- Secures the two 40 mm pins of a robot's counterbalance cylinder. One piece per pin, the same for both: 800 a year.
- Datum: the pin's axis and its outer end face, which has two M8 threads, 11 mm to either side of the axis.
- First pin: slides in a round ear of about 90 mm diameter, flush with its face. The ear has two more M8 threads, on the same line, 33 mm from the axis. The pin must neither slide out nor turn.
- Second pin: pressed into a casting. A cylinder eye of 108 mm diameter swings on it and must not slide off. The eye's face is 1 mm behind the pin's end.
- Load: the cylinder pulls with 33 kN across the pin. At a friction of 0.1 this tries to turn the first pin with 66 N m.
- Coolant and dust.

Both jobs can be done by one flat plate with four holes in a row. The inner pair holds it to the pin. The outer pair ties it to the ear at the first pin and stays empty at the second.

The turning load is small. The 66 N m put 66 / 0.022 = 3 kN on each inner screw and 66 / 0.066 = 1 kN on each outer one, which M8 screws carry. S235, 5 mm thick, is ample for that, and it is laser cut, tumbled and painted.

The plate is 92 mm long and 46 mm wide with round ends, so it spans the ear's face and stands only 1 mm past it at each end. On the second pin it reaches 3 mm past the pin at its narrowest and 26 mm at its ends, which keeps the eye on. The 1 mm gap behind it lets the eye swing freely.

The holes are 9 mm, so they accept small errors between the pin's threads and the ear's.

The model, in FreeCAD:

```python
"""Keeper plate."""

import FreeCAD as App
import Part
from FreeCAD import Vector

KEEPER, KEEPER_T = (92, 46), 5
CLEARANCE = {4: 4.5, 5: 5.5, 6: 6.6, 8: 9, 10: 11, 12: 13.5, 16: 17.5, 20: 22, 24: 26}

SCREW_D = 8
PIN_SCREWS = [(-11, 0), (11, 0)]
KEEPER_SCREWS = [(-33, 0), (33, 0)]


def keeper_outline():
    length, width = KEEPER
    r = width / 2
    x = length / 2 - r
    oval = Part.Wire([
        Part.LineSegment(Vector(-x, -r, 0), Vector(x, -r, 0)).toShape(),
        Part.Arc(Vector(x, -r, 0), Vector(x + r, 0, 0), Vector(x, r, 0)).toShape(),
        Part.LineSegment(Vector(x, r, 0), Vector(-x, r, 0)).toShape(),
        Part.Arc(Vector(-x, r, 0), Vector(-x - r, 0, 0), Vector(-x, -r, 0)).toShape(),
    ])
    return Part.Face(oval)


keeper = keeper_outline().extrude(Vector(0, 0, KEEPER_T))
for x, y in PIN_SCREWS + KEEPER_SCREWS:
    keeper = keeper.cut(Part.makeCylinder(CLEARANCE[SCREW_D] / 2, KEEPER_T + 2, Vector(x, y, -1)))

result = keeper
Part.show(result)
```
